Under one rear motor of a 720 g drone sits an open round pod, which needs a foot that also closes it.

Datum: the pod's axis at its lower rim; x outward along the arm, z up.

- The pod is 23 mm across, with a bore of 20.2 mm at the rim that narrows by 1° a side.
- At ±y, 6 mm above the rim, the bore has two ledges that face upward. Each is 4.2 mm wide and reaches out to radius 10.5.
- A lamp fills the bore's edge at +x, 6.6 mm wide inside the bore and 5 mm wide through the pod's wall.
- Inboard of the pod the arm's underside is open as far as x -17, and must be closed.
- A rubber pad, 5 x 8.6 x 1 mm, is fixed under the foot with its top at (6.6, 0.8, -10.2).
- In a tilted landing the whole weight, 7.1 N, may come down on this foot.
- It goes on without tools. 300,000 a year.

The two ledges invite snap clips, and clips want a plastic that bends. I mould the foot in unfilled PA6.

Each clip is 3.6 mm wide, thins from 1.04 mm at the rim to 0.92 mm at the barb, and stands free for 6 mm above the rim. The corners of its barb have to give way by about 0.62 mm in the bore, which strains the root by 1.5 x 1.04 x 0.62 / 6² = 2.7%. Unfilled PA6 bears about 4% once, even dry. Below the rim the clips join the foot's wall.

Four short rims, 1.8 mm high, centre the foot in the bore and leave the lamp's side free. Landing loads go from the foot's edge straight into the pod's rim, so the clips don't carry them.

The body is a hollow shell, about 1.2 mm thick at its edge and floor and up to 1.8 mm between them, that narrows from the pod to a flat oval, 6.6 x 10 mm, for the pad. A flap 1.2 mm thick runs inboard to x -16.9 and closes the arm.

CAD program (CadQuery, mm):

```python
"""Left foot."""

import math
import cadquery as cq

WALL = 1.2
GAP = 0.1
REAR_MOTOR = (118, -2.8, 5)
REAR_COVER = (6.2, 101)
POD_BORE = 20.2
FOOT = [(0, 0, 0, 11.3, 11.3), (-2.5, 0.4, 0.1, 10.5, 10.5), (-5.5, 2.4, 0.3, 8.1, 8.5), (-7.8, 5.2, 0.6, 5, 6.4), (-10.2, 6.6, 0.8, 3.3, 5)]
FOOT_ROOM = [(0.5, 0, 0, 10.1, 10.1), (-2, 0.4, 0.1, 9.3, 9.3), (-4.4, 2.5, 0.3, 6.8, 7.5), (-6.6, 5.3, 0.6, 3.6, 5.3), (-9, 6.5, 0.8, 2, 3.7)]
CLIP_W, CLIP_T, CLIP_R, CLIP_H, BARB = 3.6, 0.9, 9.95, 6, 0.5  # the rear foot's two clips


def sin(degrees):
    return math.sin(math.radians(degrees))


def cos(degrees):
    return math.cos(math.radians(degrees))


def tan(degrees):
    return math.tan(math.radians(degrees))


def turned(profile, start=0, arc=360):
    """The profile (radius, z) revolved about z."""
    return cq.Workplane("XZ").polyline(profile).close().revolve(arc, (0, 0, 0), (0, 1, 0)).rotate((0, 0, 0), (0, 0, 1), start)


def outline(corners, z=0, inset=0):
    """A closed wire through counterclockwise corners (x, y, radius), moved inward by inset."""
    points = [cq.Vector(x, y, z) for x, y, r in corners]
    inward = [cq.Vector(a.y - b.y, b.x - a.x, 0).normalized() for a, b in zip(points, points[1:] + points[:1])]
    points = [p + (a + b) * (inset / (1 + a.dot(b))) for p, a, b in zip(points, inward[-1:] + inward, inward)]
    ends = []
    for c, before, p, after in zip(corners, points[-1:] + points, points, points[1:] + points[:1]):
        u, v = (before - p).normalized(), (after - p).normalized()
        half, middle = u.getAngle(v) / 2, (u + v).normalized()
        r = c[2] - inset if c[2] else 0
        ends.append((p + u * (r / math.tan(half)), p + middle * (r / math.sin(half) - r), p + v * (r / math.tan(half)), r))
    edges = []
    for (a, m, b, r), following in zip(ends, ends[1:] + ends[:1]):
        if r:
            edges.append(cq.Edge.makeThreePointArc(a, m, b))
        edges.append(cq.Edge.makeLine(b, following[0]))
    return cq.Wire.assembleEdges(edges)


def even(rows, count):
    """Rows at even steps, on curves that pass through the given ones without overshooting."""
    steps = [math.hypot(b[0] - a[0], max(abs(v - u) for u, v in zip(a[1:], b[1:]))) for a, b in zip(rows, rows[1:])]
    rates = [[(v - u) / h for u, v in zip(a, b)] for a, b, h in zip(rows, rows[1:], steps)]
    slopes = [rates[0], *([2 * p * q / (p + q) if p * q > 0 else 0 for p, q in zip(a, b)] for a, b in zip(rates, rates[1:])), rates[-1]]
    out = []
    for i in range(count):
        s, k = i * sum(steps) / (count - 1), 0
        while k < len(steps) - 1 and s > steps[k]:
            s, k = s - steps[k], k + 1
        t, h = s / steps[k], steps[k]
        out.append([(1 + 2 * t) * (1 - t) ** 2 * a + t * (1 - t) ** 2 * h * p + t * t * (3 - 2 * t) * b + t * t * (t - 1) * h * q for a, b, p, q in zip(rows[k], rows[k + 1], slopes[k], slopes[k + 1])])
    return out


def oval(z, x, y, a, b):
    points = [cq.Vector(x + a * cos(t), y + b * sin(t), z) for t in range(20, 380, 30)]
    return cq.Wire.assembleEdges([cq.Edge.makeSpline(points, periodic=True, parameters=list(range(13)))])


def spike(rows):
    """A leg or foot, or its hollow, from the pod's rim down."""
    return cq.Workplane(obj=cq.Solid.makeLoft([oval(*row) for row in even(rows, 12)]))


def tab(motor, corners):
    """The flap of a leg or foot that closes the arm's underside next to the pod."""
    corners = [(x - motor[0], y - motor[1], r) for x, y, r in corners]
    return cq.Workplane(obj=cq.Solid.makeLoft([outline(corners), outline(corners, -WALL, WALL * tan(4))], True))


r, inner = POD_BORE / 2, CLIP_R - CLIP_T - 0.15
hook = [(inner - 0.2, -9), (r + 0.3, -9), (r + 0.3, 0), (CLIP_R - 0.1, 0), (CLIP_R - 0.15, CLIP_H), (CLIP_R + BARB, CLIP_H + 0.1), (CLIP_R + BARB, CLIP_H + 0.5), (CLIP_R - 0.3, CLIP_H + 1.8), (inner, CLIP_H + 1.8)]
clip = cq.Workplane("YZ").polyline(hook).close().extrude(CLIP_W / 2, both=True)
fittings = clip.union(clip.rotate((0, 0, 0), (0, 0, 1), 180))
for start in (40, 108, 222, 290):
    fittings = fittings.union(turned([(r - 1.4, -9), (r + 0.3, -9), (r + 0.3, 0), (r - 0.05, 0), (r - 0.1, 1.8), (r - 1.1, 1.8)], start, 30))
upper = cq.Workplane("XY", origin=(0, 0, -0.5)).box(60, 60, 9.5, centered=(True, True, False))

foot = (
    spike(FOOT)
    .union(tab(REAR_MOTOR, [(REAR_COVER[1] + GAP, -6.2, 1), (107, -8.5, 0), (113, -11.9, 0), (113, 6.2, 0), (REAR_COVER[1] + GAP, 5, 1)]))
    .cut(spike(FOOT_ROOM).cut(fittings))
    .union(fittings.intersect(upper))
)

result = foot
```
